Corner plates are screwed to the ends of a frame tube whose 3 mm wall is too thin for threads. Design the piece inside the tube that receives the screws.

- Tube: 60 x 60 mm outside, 54 mm inside, inner corner radius 3 mm, open at its end.
- Three M6 screws come through the wall. From the tube's end and its underside they lie at 18/35, 165/18 and 165/42.
- Their tips reach 5 to 11 mm past the wall's inner face.
- Two 10 mm holes in the wall, at 60/30 and 125/30, are free for fixing the piece before the frame is painted.
- Together the screws carry up to 1,200 N. They are undone for repairs, when nobody can reach inside.
- Four pieces per machine, 480 a year.

One plate with all three threads keeps them in pattern and cannot turn when a screw is undone; three loose nuts could do neither. It is laser cut from 8 mm S235 and tapped M6.

The thickness gives the longest reach eight turns of thread, and the shortest reach still engages five. At 1,200 N over three screws, each carries 400 N on average.

The outline is 168 x 44 mm. It starts 8 mm inside the tube's end, and leaves 5 mm to the walls above and below, so it slides in past the corner radii. It covers both 10 mm holes in the wall. Through these it is plug welded, while screws in its own threads hold it in place.

The model, in CadQuery:

```python
"""Nut plate."""

import cadquery as cq

TUBE, TUBE_R = 60, 6
HEAVY_PLATE = 8  # the nut plate's thickness
CORNER = 180
FRAME_BOLTS = [(18, 35), (165, 18), (165, 42)]
NUT_PLATE_HOLES = [(6, "tap", FRAME_BOLTS)]


def plate(points, holes, thickness, radius=3):
    """A polygonal plate with its corners rounded and the holes of a table."""
    piece = (
        cq.Workplane("XY")
        .polyline(points)
        .close()
        .extrude(thickness)
        .edges("|Z")
        .fillet(radius)
    )
    for size, _, spots in holes:
        piece = (
            piece.faces(">Z")
            .workplane(origin=(0, 0, thickness))
            .pushPoints(spots)
            .hole(size)
        )
    return piece


# It is welded into the end tube and takes the corner plate's three screws
edge = TUBE_R + 2

result = plate(
    [(edge, edge), (CORNER - 4, edge), (CORNER - 4, TUBE - edge), (edge, TUBE - edge)],
    NUT_PLATE_HOLES,
    thickness=HEAVY_PLATE,
)
```
